Two opposed brushes feed a small 48 V motor, with 20 A peaks. This part guides and insulates them. Zero is the rear shield's front face, distances run rearward, and the brushes lie at 90° and 270°.
- Commutator: 12 mm across, from −3.4 to 8.1 mm; a 15 mm riser ends at −2.2 mm
- Brushes: 4 mm wide, 7 mm along the axis, backs at 11.2 mm radius, 2.3 mm of wear allowed before they must stop
- Springs: 3.6 mm across, 3.5 mm long when fitted
- Braids: 0.8 mm, from each brush's side at 10.2 mm radius to terminals 4 x 0.8 mm at 14.3 mm radius, 150° and 210°
- Shield: 32 mm room, 8.9 mm deep, with a 3.2 mm wide, 2.2 mm deep notch at 0°; a 1.5 mm cap goes in behind
- Motor tube: 36 mm bore from −1.7 to 0 mm; ahead of it a 2.1 mm keyway to 17.3 mm radius at 90°
- 1 mm wires hold the brushes back during assembly
- Hot, with graphite dust; 800 a year

Guides, pockets and keys in one insulating piece call for moulding. PPS-GF40 stays stiff beside a hot commutator.

Everything opens to the back, so brushes, springs and terminals drop in, and the mould needs no side cores for them. One channel, 4.2 mm wide and 7.2 mm deep, guides both brushes. Its narrower ends seat the springs at 14.7 mm radius. Each braid has a pocket and a slot. The slot's inner end stops the braid, and so the brush, after 2.3 mm of wear. That keeps the braid's root off the copper. Grooves beside the channel take the hold-back wires.

A 35.8 mm rim, 1.5 mm thick, is trapped between tube and shield with 0.2 mm of play. A tongue 1.9 mm wide enters the tube's keyway and sets the brushes in line with the poles. A 3 mm lug keys the shield. The 13.5 mm bore clears the commutator by 0.75 mm.

The main walls have 0.5° of draft, and the pocket floors are rounded.

CAD program (FreeCAD, mm):

```python
"""Brush cover. Brushes, springs and terminals drop in from its open back, and the cap shuts them in.
Here z runs rearward from the rim's front face, which lies 1.5 mm ahead of the shield's front face, the brief's zero."""

import math
import FreeCAD as App
import Part
from FreeCAD import Vector

FLOAT = 0.1  # the springs' seats and the lead-in start this much narrower than the channel
LEAD_IN = 0.5
DRAFT, MOULD_R = 0.5, 0.5
TIMING_PIN = (2, 6)
TIMING_SLOT = 2.1
PLUG_D = 36
POLE_ANGLE = 90
TUBE_PIN_R = 16.1
BRUSH_W = 4
BRUSH_L = 7
BRUSH_BACK = 11.2
BRUSH_WEAR = 2.3
PIGTAIL_D = 0.8
PIGTAIL_R = 10.2
HOLD_D, HOLD_R, HOLD_BACK = 1.2, 9.5, 0.4  # two 1 mm wires hold the brushes back until they are over the commutator
SPRING_D = 3.6
SPRING_FITTED = 3.5
SPRING_SEAT_L = 1.5
TAB_T = 0.8
FOOT_W = 4
TERMINAL_R, TERMINAL_ANGLES, TERMINAL_WINDOW, POST = 14.3, (150, 210), 2.4, (3, 6.2)
COVER_ROOM_D, COVER_WALL, COVER_RIB, COVER_HOLE, COVER_PLAY = 32, 1.5, 1.5, 13.5, 0.2
LUG_W, LUG_L, TONGUE_L = 3, 2, 2.5  # the lug keys the brush cover to the shield, the tongue to the tube
SPRING_SEAT_R = BRUSH_BACK + SPRING_FITTED
CHANNEL_W, CHANNEL_L = BRUSH_W + COVER_PLAY, BRUSH_L + COVER_PLAY
SEAT_LEDGE = (CHANNEL_L - SPRING_D - COVER_PLAY) / 2


def polar(radius, angle):
    return radius * math.cos(math.radians(angle)), radius * math.sin(math.radians(angle))


def seat(radius, angle):
    return App.Placement(Vector(*polar(radius, angle), 0), App.Rotation(Vector(0, 0, 1), angle))


def spread(height, draft):
    return abs(height) * math.tan(math.radians(draft))


def block(width, length, height, draft, x=0, y=0, z=0):
    """A block centred on x, y that starts at z and widens by the draft on every side."""
    wires = []
    for grow, level in ((0, z), (spread(height, draft), z + height)):
        a, b = width / 2 + grow, length / 2 + grow
        corners = [Vector(x + i * a, y + j * b, level) for i, j in ((-1, -1), (1, -1), (1, 1), (-1, 1))]
        wires.append(Part.makePolygon(corners + corners[:1]))
    return Part.makeLoft(wires, True, True)


TERMINAL_SEATS = [seat(TERMINAL_R, angle) for angle in TERMINAL_ANGLES]
HOLD_PLACES = [(CHANNEL_W / 2, side * HOLD_R) for side in (1, -1)]

rim_r, body_r, top = (PLUG_D - COVER_PLAY) / 2, (COVER_ROOM_D - COVER_PLAY) / 2, COVER_WALL + CHANNEL_L
floor = Vector(0, 0, COVER_WALL)


def pocket_wire(ends, grow, z):
    """A pocket's outline between two end walls, each given by its outward normal, its direction and its distance from the axis."""
    outer_r, hub_r = body_r - COVER_RIB, COVER_HOLE / 2 + COVER_RIB
    level = Vector(0, 0, z)
    corners = []
    for normal, along, wall in ends:
        inset = wall + COVER_RIB
        for radius, sign in ((outer_r - COVER_RIB, 1), (hub_r + COVER_RIB, -1)):
            centre = along * math.sqrt(radius**2 - inset**2) - normal * inset
            radial = centre * (sign / radius)
            directions = (radial, (radial + normal).normalize(), normal)
            corners.append([centre + d * (COVER_RIB + grow) + level for d in directions])
    outer_1, hub_1, outer_2, hub_2 = corners
    middle = ((ends[0][0] + ends[1][0]) * -1).normalize()
    edges = [
        Part.Arc(*outer_1),
        Part.LineSegment(outer_1[2], hub_1[2]),
        Part.Arc(*hub_1[::-1]),
        Part.Arc(hub_1[0], middle * (hub_r - grow) + level, hub_2[0]),
        Part.Arc(*hub_2),
        Part.LineSegment(hub_2[2], outer_2[2]),
        Part.Arc(*outer_2[::-1]),
        Part.Arc(outer_2[0], middle * (outer_r + grow) + level, outer_1[0]),
    ]
    return Part.Wire([edge.toShape() for edge in edges])


cover = Part.makeCylinder(rim_r, COVER_WALL)
cover = cover.fuse(Part.makeCone(body_r, body_r - spread(CHANNEL_L, DRAFT), CHANNEL_L, floor)).removeSplitter()

# each pigtail has a pocket of its own
X, Y = Vector(1, 0, 0), Vector(0, 1, 0)
channel_wall, rib_wall = CHANNEL_W / 2 + COVER_RIB, COVER_RIB / 2
pocket_ends = [
    ((X * -1, Y, channel_wall), (X * -1, Y * -1, channel_wall)),
    ((X, Y, channel_wall), (Y * -1, X * -1, rib_wall)),
    ((X, Y * -1, channel_wall), (Y, X * -1, rib_wall)),
]
# and each terminal a post
posts = [block(*POST, CHANNEL_L, -DRAFT, z=COVER_WALL).transformed(place.toMatrix()) for place in TERMINAL_SEATS]
for ends in pocket_ends:
    wires = [pocket_wire(ends, 0, COVER_WALL), pocket_wire(ends, spread(CHANNEL_L, DRAFT), top)]
    pocket = Part.makeLoft(wires, True, True)
    for post in posts:
        pocket = pocket.cut(post)
    cover = cover.cut(pocket)
floors = [face for face in cover.Faces if abs(face.CenterOfMass.z - COVER_WALL) < 1e-4 and len(face.Wires) == 1]
cover = cover.makeFillet(MOULD_R, [edge for face in floors for edge in face.Edges])

# the post's slot, open toward the pigtail
for place in TERMINAL_SEATS:
    slot = block(TAB_T + COVER_PLAY, FOOT_W + COVER_PLAY, CHANNEL_L, DRAFT, z=COVER_WALL)
    window = block(TERMINAL_WINDOW, TERMINAL_WINDOW, CHANNEL_L, DRAFT, x=-TERMINAL_WINDOW / 2, z=COVER_WALL)
    cover = cover.cut(slot.fuse(window).removeSplitter().transformed(place.toMatrix()))

# the lug
lug = Part.makeBox(LUG_W, LUG_W, LUG_L, Vector(body_r - COVER_RIB / 2, -LUG_W / 2, COVER_WALL))
lug = lug.common(Part.makeCylinder(rim_r, LUG_L, floor))
cover = cover.fuse(lug).removeSplitter()

# the tongue
tongue = block(TIMING_PIN[0], TIMING_SLOT - COVER_PLAY, -TONGUE_L, -4 * DRAFT)
cover = cover.fuse(tongue.transformed(seat(TUBE_PIN_R, POLE_ANGLE).toMatrix())).removeSplitter()

# one channel for both brushes, with grooves for the hold-back wires
cover = cover.cut(block(CHANNEL_W, 2 * (SPRING_SEAT_R - SPRING_SEAT_L), CHANNEL_L, DRAFT, z=COVER_WALL))
for x, y in HOLD_PLACES:
    groove = Part.makeCone(HOLD_D / 2, HOLD_D / 2 + spread(CHANNEL_L, DRAFT), CHANNEL_L, Vector(x, y, COVER_WALL))
    cover = cover.cut(groove)

# the springs' seats
cover = cover.cut(block(CHANNEL_W - FLOAT, 2 * SPRING_SEAT_R, CHANNEL_L, DRAFT, z=COVER_WALL + SEAT_LEDGE))

# the channel's lead-in
cover = cover.cut(block(CHANNEL_W - FLOAT, 2 * SPRING_SEAT_R, LEAD_IN, 30, z=top - LEAD_IN))

# a pigtail's slot, whose inner end stops the worn brush
for side in (1, -1):
    cover = cover.cut(block(
        2 * COVER_RIB,
        BRUSH_WEAR + PIGTAIL_D + HOLD_BACK + COVER_PLAY,
        CHANNEL_L,
        DRAFT,
        x=-CHANNEL_W / 2 - COVER_RIB / 2,
        y=side * (PIGTAIL_R - (BRUSH_WEAR - HOLD_BACK - COVER_PLAY) / 2),
        z=COVER_WALL + BRUSH_L / 2 - PIGTAIL_D,
    ))

cover = cover.cut(Part.makeCone(COVER_HOLE / 2, COVER_HOLE / 2 + spread(top, DRAFT), top))

result = cover.removeSplitter()
Part.show(result)
```
